- Two of these lie across the floor of a towed sonar cage, 240 mm apart. Together they carry a 45 kg pressure housing to port and 20 kg of ballast plates to starboard.
- Datum: cage centreline, port positive.
- Ends: each side rail is a channel open inboard. The webs' inner faces are 690 mm apart, and 90 mm is clear between the flanges.
- Housing: a saddle, 256 mm wide and 40 mm fore and aft, centred at +160. The M10 legs of its U-bolt come down at +47 and +273, with springs and nuts underneath.
- Ballast: M10 bolts at −90 and −230, nuts underneath.
- Handling load: five times the weights above, shared by the two.
- Seawater, no trapped water.
- Two a year.

The saddle needs a flat seat and the nuts need to be reached from below. A channel with its web up and its flanges down does both, and it holds no water. I use 75 × 40 × 4 in S235: the web is wider than the 40 mm saddle, and the 40 mm height goes into the rails' 90 mm mouths, with the flange tips standing on the lower flange.

The length is 690 mm, sawn square, so both ends reach the rails' webs for welding.

At five times the weight one bearer takes 1.1 kN at +160 and 0.5 kN at −160. The nearer end carries 0.94 kN, 185 mm away: 174 N m. On 3.2 cm³ that is 54 MPa.

Four 11 mm holes go through the web at +273, +47, −90 and −230. They are the only machining.

The model, in FreeCAD:

```python
"""Housing bearer. It lies along z, from its starboard end at z = 0 to port; the cage centreline is at z = 345. The web's top is at y = 0, and y points down."""

import FreeCAD as App
import Part
from FreeCAD import Vector

Y = Vector(0, 1, 0)
SIDES = (1, -1)  # port, starboard
CLEAR = {3: 3.4, 4: 4.5, 5: 5.5, 6: 6.6, 8: 9, 10: 11, 12: 13}
HALF = 350
RAIL_WALL = 5
INSIDE = HALF - RAIL_WALL
BAND_D = 216
PALE_X = 160
HOUSING_SEAT_SPAN = BAND_D + 10
BALLAST_BOLT_PITCH = 140

BEARER_XS = [PALE_X + s * HOUSING_SEAT_SPAN / 2 for s in SIDES] + [s * BALLAST_BOLT_PITCH / 2 - PALE_X for s in SIDES]

w, h, wall = 75, 40, 4
length = 2 * INSIDE

channel = Part.makeBox(w, h, length, Vector(-w / 2, 0, 0))
inside = Part.makeBox(w - 2 * wall, h, length, Vector(-w / 2 + wall, wall, 0))
bores = [Part.makeCylinder(CLEAR[10] / 2, 10, Vector(0, 0, INSIDE + x), Y) for x in BEARER_XS]

result = channel.cut(inside).cut(Part.makeCompound(bores))
Part.show(result)
```
